This part joins a drone's arm tube, 30 mm outside, to a hinge bracket on the hub. The arm folds down by 86° and must latch by itself when raised.

Datum: the upright face where both halves meet, on the tube's axis; x outward, z up. The bracket offers:

- a flat face 40 mm wide, up to z 34;
- a 4.96 mm pivot screw across the arm at x 8, z −30, between cheeks 27.2 mm apart and rounded at 6.5 mm about its axis, with a 10 × 1 mm nylon washer at each;
- a sprung 4 mm cross pin at x −8, z 20, which yields 4 mm downward, in a pocket 28 mm wide and 15 mm deep, from z 6 to 30; an upright 8 mm button carries the pin in the pocket's middle;
- a flat ceiling between the cheeks, 6.5 mm above the pivot's axis and reaching 25 mm hubward of it, as the folded stop.

A 7 mm harness runs through into the tube. Peak thrust lifts the arm with 110 N m; a dropped arm hits the stop with about 120 N m. Spray reaches it. 800 a year.

Thrust shuts this hinge, so I let flat faces carry it. The flange reaches z 30, which is 60 mm above the pivot, and 110 N m becomes about 1.8 kN there. The part is milled from 6061, tumbled and anodised.

Two hooks, each 8 mm wide, reach 14.5 mm into the pocket. Their 15° ramps push the pin down, and 3 mm barbs catch behind it, within its 4 mm of travel. Square backs keep a load from working the pin loose.

A heel, 22 mm from the pivot, lies flat on the ceiling at 86°. At that lever a dropped arm gives about 120 / 0.022 = 5.5 kN; a shorter heel would raise it.

The knuckle is 26 mm wide. Recesses 0.5 mm deep keep the washers in place while the fork goes on. The tube enters a 30.2 mm bore, 67 mm deep, to be bonded and held by two M3 cross bolts. A chamfer on the 26 mm opening protects the harness.

The part in OpenSCAD (millimetres):

```openscad
// Root socket.

$fn = 96;

ROOT_FOLD = 86;
PIVOT_X = 8;
PIVOT_D = 5;
WASHER_D = 10;
WASHER_SUNK = 0.5;
ROOT_DROP = 30;
ROOT_W = 40;
ROOT_EYE = 6.5;
ROOT_KNUCKLE = 26;
FLANGE_TOP = 30;
HEEL_L = 22;  // from the root pivot: the heel stops a falling arm under the back of the bracket's frame
ROOT_FLANGE = 20;
SOCKET_D = 35;
SOCKET_L = 50;
SOCKET_BORE = 30.2;
SHOULDER_BORE = 26;
SHOULDER_T = 3;
LEAD = 0.5;
ROOT_BOLTS = [12, 28];
PIN_D = 4;
PIN_X = 8;
PIN_Z = 20;
PIN_PLAY = 0.1;
HARNESS_LEAD = 0.8;
HOOK_IN = 4.5;
HOOK_OUT = 12.5;
HOOK_L = 14.5;
HOOK_TOP = 27.5;
HOOK_NOSE = 2.2;
BARB = 3;
BARB_LAND = 0.5;
RAMP = 15;
THROAT_R = 2.3;
CLEAR_M3 = 3.4;
eps = 0.01;

function polar(r, angle) = r * [cos(angle), sin(angle)];

function turned(p, angle) =
    [p.x * cos(angle) - p.y * sin(angle), p.x * sin(angle) + p.y * cos(angle)];

// A side view, drawn in x and z, made width thick about y = 0.
module side_plate(width) {
    rotate([90, 0, 0])
        linear_extrude(width, center = true)
            children();
}

// A hole along y, centred on y = 0.
module through(x, z, d, length) {
    translate([x, 0, z])
        rotate([90, 0, 0])
            cylinder(d = d, h = length + 2 * eps, center = true);
}

// A bore up from z = 0, with a conical lead-in at its mouth.
module bore(d, depth, lead) {
    rotate_extrude()
        polygon([
            [0, -eps], [d / 2 + lead, -eps], [d / 2 + lead, 0],
            [d / 2, lead], [d / 2, depth], [0, depth]
        ]);
}

// Two hooks. Their flat ramps meet the pin at 22 degrees as the hinge swings shut, and push it down dry,
// up to a friction of 0.67; their square backs cannot push it down again.
module hooks(length, top) {
    tip = PIN_Z + PIN_D / 2 - BARB;
    back = PIN_X + PIN_D / 2 + PIN_PLAY;
    foot = back + BARB_LAND;
    nose = tip + (length - foot) * tan(RAMP);
    for (s = [-1, 1])
        translate([0, s * (HOOK_IN + HOOK_OUT) / 2, 0])
            side_plate(HOOK_OUT - HOOK_IN)
                difference() {
                    polygon([
                        [eps, tip], [eps, top], [-PIN_X, top],
                        [-length, top - HOOK_NOSE], [-length, nose], [-foot, tip]
                    ]);
                    translate([-back, PIN_Z + THROAT_R - 12])
                        offset(r = THROAT_R) offset(delta = -THROAT_R)
                            square([back, 12]);
                }
}

// The reamed hole for the pivot, and on each side a snug recess that keeps a washer while the fork goes on.
module knuckle_eye(x, z, width) {
    through(x, z, PIVOT_D, width);
    for (s = [-1, 1])
        translate([x, s * width / 2, z])
            rotate([90, 0, 0])
                cylinder(d = WASHER_D, h = 2 * WASHER_SUNK, center = true);
}

// The bore for an arm tube, with a lead-in and a shoulder.
module tube_seat(mouth, shoulder) {
    translate([mouth, 0, 0])
        rotate([0, -90, 0])
            bore(SOCKET_BORE, mouth - shoulder, LEAD);
}

eye = [PIVOT_X, -ROOT_DROP];
under = ROOT_EYE + 1 - ROOT_DROP;
heel = [for (p = [[-HEEL_L, ROOT_EYE], [-HEEL_L, ROOT_EYE - 4]])
    eye + turned(p, ROOT_FOLD)];  // lies flat under the bracket when folded
neck = [
    [PIVOT_X + ROOT_EYE, under + 1], [0, under + 1], [0, under],
    eye + polar(ROOT_EYE, 90 + ROOT_FOLD), each heel
];

difference() {
    union() {
        translate([0, -ROOT_W / 2, under])
            cube([ROOT_FLANGE, ROOT_W, FLANGE_TOP - under]);
        translate([ROOT_FLANGE - eps, 0, 0])
            rotate([0, 90, 0])
                cylinder(d = SOCKET_D, h = SOCKET_L + eps);
        side_plate(ROOT_KNUCKLE)
            polygon([for (a = [-45 : 3.75 : 0]) eye + polar(ROOT_EYE, a), each neck]);
        hooks(HOOK_L, HOOK_TOP);
    }
    tube_seat(ROOT_FLANGE + SOCKET_L, SHOULDER_T);
    rotate([0, 90, 0])
        bore(SHOULDER_BORE, SHOULDER_T + eps, HARNESS_LEAD);
    knuckle_eye(eye.x, eye.y, ROOT_KNUCKLE);
    for (x = ROOT_BOLTS)
        through(ROOT_FLANGE + x, 0, CLEAR_M3, ROOT_W);
}
```
